A small brushed motor drives the front wheel of a robot car through a single gear pair, and we need the motor's gear, four a year. The ratio is 4.5:1. The wheel's gear is acetal with 54 teeth, module 0.5, 20° and a profile shift of -0.4, at 16.5 mm centres. Taking the motor plate's outer face as zero, its teeth run from 3 to 6 mm, a 24 mm hub follows behind them, and the wheel itself begins at 7.5 mm. The motor's plain 2 mm shaft ends at 6.6 mm. It turns at up to 9,400 rpm and stalls at 6.9 mN·m, dry and indoors.

A ratio of 4.5 to 54 teeth means 12 teeth. The centres are the standard 16.5 mm, so the shift must be +0.4 to balance the gear's -0.4. That also keeps the hob from undercutting so few teeth, which would take about +0.3.

C360 brass turns and hobs easily and runs well against acetal. The tooth load at stall is only 6.9 / 3 = 2.3 N.

The shaft is plain, so the bore is reamed to 1.98 mm for a 0.02 mm press, with a 0.3 mm chamfer at each end to start it. There is no hub or set screw, because the wheel is too near.

The pinion is 4 mm long. With its end flush with the shaft's, it covers 2.6 to 6.6 mm and overlaps the 3 mm gear at both sides. Its 7.4 mm tip circle passes the gear's hub with 0.8 mm to spare.

The part in build123d (millimetres):

```python
"""Front pinion. Here z = 0 is its end towards the motor plate, 2.6 mm out from the plate's outer face."""

import math
from build123d import *

SIDES = (-1, 1)  # right, left
LEAD = 0.3  # lead-in chamfer
PRESS = 0.02
MODULE, BACKLASH = 0.5, 0.06  # backlash of each gear
FRONT_PINION = (12, 0.4)
MOTOR_SHAFT = (2, 8.6)
PINION_W, PINION_BORE = 4, MOTOR_SHAFT[0] - PRESS


def polar(r, angle, centre=(0, 0)):
    return centre[0] + r * math.cos(math.radians(angle)), centre[1] + r * math.sin(math.radians(angle))


def flat(points, corner=0):
    with BuildSketch() as sketch:
        with BuildLine():
            Polyline(*points, close=True)
        make_face()
        if corner:
            fillet(sketch.vertices(), corner)
    face = sketch.sketch.face()
    return face if face.normal_at().Z > 0 else -face


def half_section(corners):
    """The section of a turned piece from (diameter, z) corners; a third number chamfers the corner."""
    spots, points = [Vector(c[0] / 2, c[1]) for c in corners], []
    for k, (corner, spot) in enumerate(zip(corners, spots)):
        beside = (spots[k - 1], spots[(k + 1) % len(spots)])
        points += [spot + (p - spot).normalized() * corner[2] for p in beside] if len(corner) > 2 else [spot]
    return Plane.XZ * flat(points)


def tip_d(gear):
    return MODULE * (gear[0] + 2 + 2 * gear[1])


def tooth_gaps(gear):
    """What the hob takes away: 20 degree involutes, with a tooth on +x."""
    teeth, shift = gear
    pressure, pitch_r, tip = math.radians(20), MODULE * teeth / 2, tip_d(gear) / 2 + 0.05
    base, root = pitch_r * math.cos(pressure), pitch_r - MODULE * (1.25 - shift)
    involute = lambda a: math.tan(a) - a
    half = (MODULE * (math.pi / 2 + 2 * shift * math.tan(pressure)) - BACKLASH) / 2 / pitch_r + involute(pressure)
    flank = lambda r, side: polar(r, side * (180 / teeth - math.degrees(half - involute(math.acos(min(base / r, 1))))))
    low = max(base, root)
    with BuildSketch() as gap:
        with BuildLine():
            for side in SIDES:
                ThreePointArc(flank(low, side), flank((2 * low + tip) / 3, side), flank(tip, side))
                if low > root:
                    Line(flank(root, side), flank(low, side))
            Line(flank(root, -1), flank(root, 1))
            Polyline(flank(tip, -1), (tip + 0.2, 0), flank(tip, 1))
        make_face()
    face = gap.sketch.face()
    face = face if face.normal_at().Z > 0 else -face
    return Sketch([Rot(0, 0, (k + 0.5) * 360 / teeth) * face for k in range(teeth)])


def pinion_blank(gear):
    with BuildPart() as blank:
        revolve(half_section([(PINION_BORE, 0, LEAD), (tip_d(gear), 0), (tip_d(gear), PINION_W), (PINION_BORE, PINION_W, LEAD)]), Axis.Z)
    return blank.part


blank = pinion_blank(FRONT_PINION)
gear = FRONT_PINION
z = 0
width = PINION_W

with BuildPart() as piece:
    add(blank)
    extrude(Pos(0, 0, z) * tooth_gaps(gear), width, dir=(0, 0, 1), mode=Mode.SUBTRACT)

result = piece.part
```
